- Closes the hollow right front arm of a folding drone after wiring, and carries a landing leg.
- Datum: foot of the hinge's axis; x along the arm, z up, rear face toward −y.
- The arm lacks its underside, up to 2.2 mm above its lowest line, and its rear face from x 5.5 to 87.2, up to 2.5 mm below its top, which falls from z 13.3 at x 9 to z 10 at x 83. Half width 4.4 to 5 mm; lowest line z 0.1 up to x 21, where the arm turns over the body's ledge at z 0, then −3.9 at x 26, −4.6 at x 50, −4.1 at x 83.
- Motor cup: 22 mm across, at x 103.5; open below z −1.5, to be closed at z −4.1.
- Lamp in the cup's outer end: lens 8.4 mm wide, from x 112.6 outward, z −3.9 to 5.9; behind it a board 7.4 mm wide and 0.8 mm thick, down to z −2.35. The cover leaves room for their lower ends.
- Leg: top 11.4 × 7.6 mm at x 110.7, z −5.6, with a socket 8 × 4.6 mm, tapering; it leans 5.5° inward. An antenna lead enters through it.
- Five wires and the lead leave rearward at x 8, z 7.6.
- Folded, the rear face passes a button at x 48 to 65, z 5 to 10, which is 2.9 mm off at the nearest. The face must have a recess 0.25 mm deep beside it, within x 42 to 68, z 1 to 9.
- Landing: 5 N sideways at the foot, 42 mm down.
- 20,000 a year.

The cover completes the arm's box section and takes the leg's knocks, so I mould it in glass-filled nylon, PA6-GF30, and it is bonded along the seam. Underside and rear panel form one L-shaped piece. With it off, the wires are laid in from the side rather than threaded. Its walls are about 1.15 mm along the channel and 2.2 mm under the motor, where the leg pulls.

Below the cup a plinth 1.5 mm high meets the leg's top. A tapered spigot goes 7 mm into the leg's socket and has a 2.6 mm bore for the antenna lead. A sideways 5 N at 42 mm gives 210 N·mm. On the 8 × 4.6 mm root, less the bore, that is about 10 MPa, which is low for this nylon.

A notch near the hinge lets the wires out. The folded arm clears the button by 2.9 mm even without the scoop in the rear panel, which adds up to 0.25 mm.

CAD program (build123d, mm):

```python
"""Right front arm cover."""

import math
from functools import cache
from build123d import *

FRONT_REACH, FRONT_SEAT = 103.5, 8.7  # the motor's seat, along the arm and above the ledge
REAR_HINGE = (27, -48, 35.3)  # where the axis meets the frame's face
REAR_HINGE_SKEW, REAR_KNEE = 28, 8  # the axis points ahead of crosswise; from that face to the arm's middle line
REAR_SWEEP, REAR_PITCH = -32.3, 3.5  # the arm points behind crosswise; its rotor leans forward
REAR_REACH, REAR_SEAT = 92.2, 1.7
FRONT_ARM_ROWS = [(0, 4.5, 14.3, 0.15), (9, 4.7, 14.3, 0.15), (16, 5, 14.3, 0.15), (21, 5, 14.2, 0.1), (26, 5, 13.9, -3.9), (50, 4.8, 12.5, -4.6), (83.2, 4.4, 10, -4.1), (92.2, 5.2, 8.6, -3.8), (99.2, 7.6, 7.9, -3.7)]
REAR_ARM_ROWS = [(1.5, 3.7, 7.1, -7.1), (5, 3.9, 7.7, -7.3), (11, 4.1, 9.6, -7.4), (23, 4.1, 9, -7.8), (42, 4, 7.6, -9.2), (70, 3.9, 4.2, -10.4), (81, 4.8, 1.8, -10.7), (88, 7.5, 0.9, -10.7)]
FRONT_PANEL, REAR_PANEL = (5.5, 87.2), (11, 76)  # where the cover forms the arm's rear face
SCOOP, SCOOP_DEEP = [(42.5, 9, 1), (47, 1.2, 3), (67.5, 1.2, 1.5), (67.5, 7.8, 1)], 0.25  # in the front arm's panel, where it folds past the battery's latch
ROOT_D, ROOT_TOP, KNUCKLE_D = 9.2, 13.3, 15.2
DOG_HUB, DOG_DEEP, DOG_ARC = 4.95, 3, 80  # the rear stops: inner radius, depth and angle of the knuckle's dog; the frame's dog leaves it half a turn
TAB_Z = -5.6  # top of the tab by which the rear arm's cover shuts the knuckle
POD_D, POD_HIGH, POD_FLOOR, POD_SPLIT = 22, 12.8, 1.5, -10.2
LEG_TOP, LEG_LEAN, LEG_LONG, LEG_SECTION, PLINTH = 7.2, 5.5, 42.2, (11.4, 7.6), 1.5  # outboard of the rotor; inward; along and across the arm; its seat under the lamp
LAMP = (8.4, -12.6, -2.8)  # width, bottom, top
Z = Vector(0, 0, 1)
ALONG_X = Plane.YZ  # outlines in (y, z), heights in x


def tan(degrees):
    return math.tan(math.radians(degrees))


def polar(radius, degrees):
    return radius * math.cos(math.radians(degrees)), radius * math.sin(math.radians(degrees))


def oblong(x0, x1, y0, y1, r=0):
    return [(x0, y0, r), (x1, y0, r), (x1, y1, r), (x0, y1, r)]


def outline(corners, inset=0.0, z=0.0):
    """A closed wire through corners (x, y, radius), drawn in by inset."""
    spots = [Vector(p[0], p[1], z) for p in corners]
    turn = math.copysign(1, sum(a.X * b.Y - a.Y * b.X for a, b in zip(spots, spots[1:] + spots[:1])))
    bends = []
    for k, p in enumerate(spots):
        a, b = (spots[k - 1] - p).normalized(), (spots[(k + 1) % len(spots)] - p).normalized()
        half, convex = math.acos(a.dot(b)) / 2, math.copysign(1, b.cross(a).Z * turn)
        middle = (a + b).normalized()
        p, r = p + middle * (convex * inset / math.sin(half)), corners[k][2] if len(corners[k]) > 2 else 0
        r = max(r - convex * inset, 0.15) if r else 0
        bends.append((p + a * (r / math.tan(half)), p + middle * (r / math.sin(half) - r), p + b * (r / math.tan(half))))
    edges = []
    for bend, following in zip(bends, bends[1:] + bends[:1]):
        if (bend[0] - bend[2]).length > 1e-6:
            edges.append(Edge.make_three_point_arc(*bend))
        if (bend[2] - following[0]).length > 1e-6:
            edges.append(Edge.make_line(bend[2], following[0]))
    return Wire(edges)


def prism(corners, z0, z1, draft=0.0, inset=0.0, on=Plane.XY):
    """An outline at z0, carried to z1; it narrows on the way by draft (degrees)."""
    if not draft:
        return on.location * Solid.extrude(Face(outline(corners, inset, z0)), (0, 0, z1 - z0))
    return on.location * Solid.make_loft([outline(corners, inset, z0), outline(corners, inset + abs(z1 - z0) * tan(draft), z1)], True)


def block(x0, x1, y0, y1, z0, z1, r=0, draft=0.0):
    return prism(oblong(x0, x1, y0, y1, r), z0, z1, draft)


def peg(at, way, d, length, draft=0.0):
    """A boss, or the room of a hole: d across at its start, narrowing by draft."""
    start = Plane(Vector(at), z_dir=Vector(way))
    return Solid.make_cone(d / 2, d / 2 - length * tan(draft), length, start) if draft else Solid.make_cylinder(d / 2, length, start)


def turned(profile, angle=360):
    """A body of revolution about z from corners (radius, z, corner radius)."""
    return Solid.revolve(Plane.XZ.location * Face(outline(profile)), angle, Axis.Z)


def flat(row):
    return [v for item in row for v in (item if isinstance(item, tuple) else (item,))]


def even(rows, count):
    """Rows at even steps, on curves that pass through the given ones and never overshoot them."""
    rows = [flat(r) for r in rows]
    steps = [math.hypot(b[0] - a[0], max(abs(v - u) for u, v in zip(a[1:], b[1:]))) for a, b in zip(rows, rows[1:])]
    rates = [[(v - u) / h for u, v in zip(a, b)] for a, b, h in zip(rows, rows[1:], steps)]
    slopes = [rates[0], *([2 * p * q / (p + q) if p * q > 0 else 0 for p, q in zip(a, b)] for a, b in zip(rates, rates[1:])), rates[-1]]
    out = []
    for i in range(count):
        s, k = i * sum(steps) / (count - 1), 0
        while k < len(steps) - 1 and s > steps[k]:
            s, k = s - steps[k], k + 1
        t, h = s / steps[k], steps[k]
        out.append([(1 + 2 * t) * (1 - t) ** 2 * a + t * (1 - t) ** 2 * h * p + t * t * (3 - 2 * t) * b + t * t * (t - 1) * h * q for a, b, p, q in zip(rows[k], rows[k + 1], slopes[k], slopes[k + 1])])
    return out


def soft(spots, blends):
    """A closed section through spots, each corner blended over its distance."""
    bends = []
    for k, p in enumerate(spots):
        sides = [q - p for q in (spots[k - 1], spots[(k + 1) % len(spots)])]
        a, b = (p + v * (0.46 * math.tanh(blends[k] / (0.46 * v.length))) for v in sides)
        bends.append((a, p, b))
    return Wire([e for bend, following in zip(bends, bends[1:] + bends[:1]) for e in (Edge.make_bezier(*bend), Edge.make_line(bend[2], following[0]))])


def cut(*shapes):
    add(list(shapes), mode=Mode.SUBTRACT)


def grow(*shapes):
    add(list(shapes))


def common(a, b):
    """What two bodies share, as one solid."""
    return max((a & b).solids(), key=lambda s: s.volume)


def stadium(long, wide):
    """Corners of a slot along y."""
    return oblong(-wide / 2, wide / 2, -long / 2, long / 2, wide / 2)


REAR_AXIS = Pos(REAR_HINGE) * Rot(Z=REAR_HINGE_SKEW)  # x along the hinge
REAR_ARM = Pos((REAR_AXIS * Pos(REAR_KNEE, 0, 0)).position) * Rot(X=-REAR_PITCH) * Rot(Z=REAR_SWEEP)
KNUCKLE = REAR_ARM.inverse() * REAR_AXIS * Rot(Y=90)  # in the rear arm: z along its hinge


def beam(rows, section, blends=None):
    """A loft along an arm; section gives the corners (y, z) from half width, top and bottom."""
    rings = [[Vector(s, y, z) for y, z in section(*sizes)] for s, *sizes in even(rows, 26)]
    return Solid.make_loft([soft(ring, blends) if blends else Wire.make_polygon(ring) for ring in rings])


def arm_skin(rows):
    return beam(rows, lambda w, top, low: [(-w + 0.5, low), (w - 0.5, low), (w, top - 1.3), (w - 1.4, top), (1.4 - w, top), (-w, top - 1.3)], (1.3, 1.3, 0.5, 0.6, 0.6, 0.5))


def pod_skin():
    """The cup under a motor; z = 0 is the motor's seat."""
    return turned([(0, 0), (POD_D / 2, 0, 0.3), (POD_D / 2 - 0.4, -POD_HIGH, 2.4), (0, -POD_HIGH)])


ARMS = {"front": (FRONT_ARM_ROWS, FRONT_PANEL, Pos(FRONT_REACH, 0, FRONT_SEAT)), "rear": (REAR_ARM_ROWS, REAR_PANEL, Pos(REAR_REACH, 0, REAR_SEAT))}
POD_BOTTOM = {"front": (1.8, 2.2), "rear": (2.7, 1.1)}  # wall and floor of the cup; the front one carries the leg
ROOT_SPAR = [(0, -0.3), (14, -0.3), (24, 0.8), (46, 4.4), (46, 9), (0, 9)]  # the front wall thickens toward the root
ACROSS_ARM = Plane.XZ  # outlines in (x, z), heights in -y


def arm_at(which, x):
    """Half width, top and bottom of an arm at x."""
    rows = even(ARMS[which][0], 200)
    _, w, top, low = min(rows, key=lambda r: abs(r[0] - x))
    return w, min(top, ROOT_TOP), low


def panel_span(which):
    """From end to end of the wire channel."""
    start, end = ARMS[which][1]
    return prism([(start - 0.3, -20), (end + 0.3, -20), (end - 0.5, 20), (start + 0.5, 20)], -40, 40, on=ACROSS_ARM)


def arm_room(which, wall=1.0):
    """The wire channel and the room under the motor; wall is a share of the full wall."""
    rows, (start, end), pod = ARMS[which]
    channel = beam([(x + 0.6, w, min(top, ROOT_TOP), low) for x, w, top, low in rows], lambda w, top, low: [
        (0.5 + 1.1 * wall - w, low + 1.15 * wall), (w - 0.45 - wall, low + 1.15 * wall), (w - 1.7 * wall, top - 1.6 * wall), (1.15 * wall - w, top - 1.6 * wall), (1.15 * wall - w, top - 4.4)])
    rim, floor = (wall * size for size in POD_BOTTOM[which])
    cup = turned([(0, -POD_FLOOR * wall), (POD_D / 2 - 1.75 * wall, -POD_FLOOR * wall), (POD_D / 2 - 1.5 * wall, POD_SPLIT - 0.2), (POD_D / 2 - rim, floor - POD_HIGH), (0, floor - POD_HIGH)])
    if which == "front" and wall == 1:
        channel = channel - prism(ROOT_SPAR, -6, 15, -0.6)
    neck = block(end - 1.5 - pod.position.X, -8, -2.2, 2.2, -POD_HIGH + 1.5, -POD_FLOOR - 0.3, 0, 1)
    return common(channel, panel_span(which)).fuse(pod * cup, pod * neck, *([root_slot()] if which == "rear" else []))


def root_slot():
    """Leads the wires out of the rear hinge."""
    return block(0, REAR_PANEL[0] + 1, -2.1, 2.1, TAB_Z, 4.5, 0, 1)


def arm_seam(which):
    """Corners (x, z) of the seam above an arm's underside."""
    _, (start, end), pod = ARMS[which]
    return [*((x, arm_at(which, x)[2] + 2.2) for x in (start, 21, 28, 50)), (end, pod.position.Z + POD_SPLIT), (end + 60, pod.position.Z + POD_SPLIT)]


def cover_panel(which, lift=0.0):
    start, end = ARMS[which][1]
    tops = [(x, arm_at(which, at)[1] - 2.5 + lift, r) for x, at, r in ((end - 0.2, end, 2.5), (50, 50, 0), (27, 27, 0), (start - 1, start + 3, 0))]
    return common(prism([(start - 1, -19), (end + 0.2, -19), *tops], 0.7, 39, on=ACROSS_ARM), panel_span(which))


def cover_zone(which):
    """What belongs to an arm's cover: its underside, and the panel in its rear face."""
    start, seam = ARMS[which][1][0], arm_seam(which)
    underside = prism([(seam[-1][0], -18), (start - 0.26, -18), (start + 0.1 + 0.02 * seam[0][1], seam[0][1]), *seam[1:]], -38, 38, on=ACROSS_ARM)
    return underside.fuse(cover_panel(which), *([block(-0.3, start + 1, -2.4, 2.4, -12, TAB_Z)] if which == "rear" else []))


LEG_PLACE = Pos(FRONT_REACH + LEG_TOP, 0, FRONT_SEAT - POD_HIGH - PLINTH) * Rot(Y=LEG_LEAN)
LEG_BORE = [(0.5, 8, 4.6), (-7, 6.6, 4.4), (3 - LEG_LONG, 5.9, 3.55)]  # z, length and width: the socket for the spigot, then room for the antenna
LAMP_X = 9.1  # the lens's back, from the rotor's axis


def lamp_pockets(which):
    """For the lens, and for the board behind it."""
    wide, low, top = LAMP
    return [ARMS[which][2] * pocket for pocket in (prism([(-wide / 2 - 0.2, low - 0.05), (wide / 2 + 0.2, low - 0.05), (wide / 2 + 0.03, top + 0.03, 2.2), (-wide / 2 - 0.03, top + 0.03, 2.2)], LAMP_X, 14, on=ALONG_X),
                                                   prism([(-3.9, -11.15), (3.9, -11.15), (3.8, -3.3), (-3.8, -3.3)], 7, LAMP_X + 0.1, on=ALONG_X))]


def wire_notch():
    """In the front arm's cover, where the wires leave for the body."""
    return prism([(4, 4.4), (11, 4.4, 1), (11.2, 12), (4, 12)], 1.5, 8, on=ACROSS_ARM)


NECK_END = 7  # of the block between the rear arm and its knuckle


def knuckle_dog():
    """From the top aftward, when the arm is open."""
    r, half = KNUCKLE_D / 2 - 0.1, DOG_ARC / 2
    corners = [polar(4, -half), polar(r, -half), (r / math.cos(math.radians(half)), 0, r - 0.5), polar(r, half), polar(4, half)]
    return Rot(Z=180 + half) * prism(corners, DOG_DEEP + 0.1, 0.15, 2.5)


@cache
def whole_arm(which):
    """An arm and its cover as one hollow body."""
    rows, _, pod = ARMS[which]
    with BuildPart() as arm:
        grow(arm_skin(rows), pod * pod_skin())
        cut(pod * peg((0, 0, 0), Z, POD_D + 0.6, 4))
        if which == "front":
            grow(peg((0, 0, ROOT_TOP), -Z, ROOT_D, ROOT_TOP - 0.15, 0.6), block(0, 7.5, 0, ROOT_D / 2, ROOT_TOP - 0.6, 0.15, 0.4, 0.6))  # root, and the pad that meets the stop
            cut(prism([(-8, -9), (22.5, -9), (3, 9), (-8, 9)], ROOT_TOP, 18))
            long, wide = LEG_SECTION
            grow(pod * block(LEG_TOP - long / 2, LEG_TOP + long / 2, -wide / 2, wide / 2, 1.3 - POD_HIGH, -POD_HIGH - PLINTH, 2.8, 1))
        else:
            grow(KNUCKLE * turned([(0, 0.15), (DOG_HUB - 0.15, 0.15), (DOG_HUB, DOG_DEEP), (KNUCKLE_D / 2 - 0.06, DOG_DEEP), (KNUCKLE_D / 2, 7, 2), (0, 11.4)]))
            grow(KNUCKLE * knuckle_dog(), pod * block(4.5, 10, -3.6, 3.6, -POD_HIGH + 3, -POD_HIGH - 2.6, 2, 8))
            add(Solid.make_loft([outline(oblong(-2, NECK_END, -4.25, 4.25, 1.6), inset, z) for z, inset in ((-6.9, 1.1), (-5.8, 0.15), (0, 0), (5.8, 0.15), (6.9, 1.1))], True))
        cut(arm_room(which))
        cut(*lamp_pockets(which))
    return arm.part


def leg_bore(rows, inset=0.0):
    return Rot(Z=90) * Solid.make_loft([outline(stadium(long, wide), inset, z) for z, long, wide in rows], True)


SPIGOT_BORE = peg((LEG_PLACE * Pos(-0.5, 0, -4)).position + 8.5 * Z, -Z, 2.6, 13, 1)  # for the antenna's lead


def scoop_face():
    """On the front arm's panel; z points out of it."""
    corners = []
    for x, z, _ in (SCOOP[1], SCOOP[2], SCOOP[0]):
        w, top, low = arm_at("front", x)
        corners.append(Vector(x, 0.5 * (top - 1.3 - z) / (top - 1.3 - low) - w, z))
    a, b, c = corners
    return Plane(a, b - a, (b - a).cross(c - a)).location * Pos(-a.X, -a.Z)


@cache
def arm_cover(which):
    with BuildPart() as cover:
        add(common(whole_arm(which), cover_zone(which)))
        if which == "front":
            add(LEG_PLACE * leg_bore(LEG_BORE[:2], 0.02))
            cut(wire_notch(), SPIGOT_BORE, scoop_face() * prism(SCOOP, 0.1, -SCOOP_DEEP, 65, -0.2))
    return cover.part


result = arm_cover('front')
```
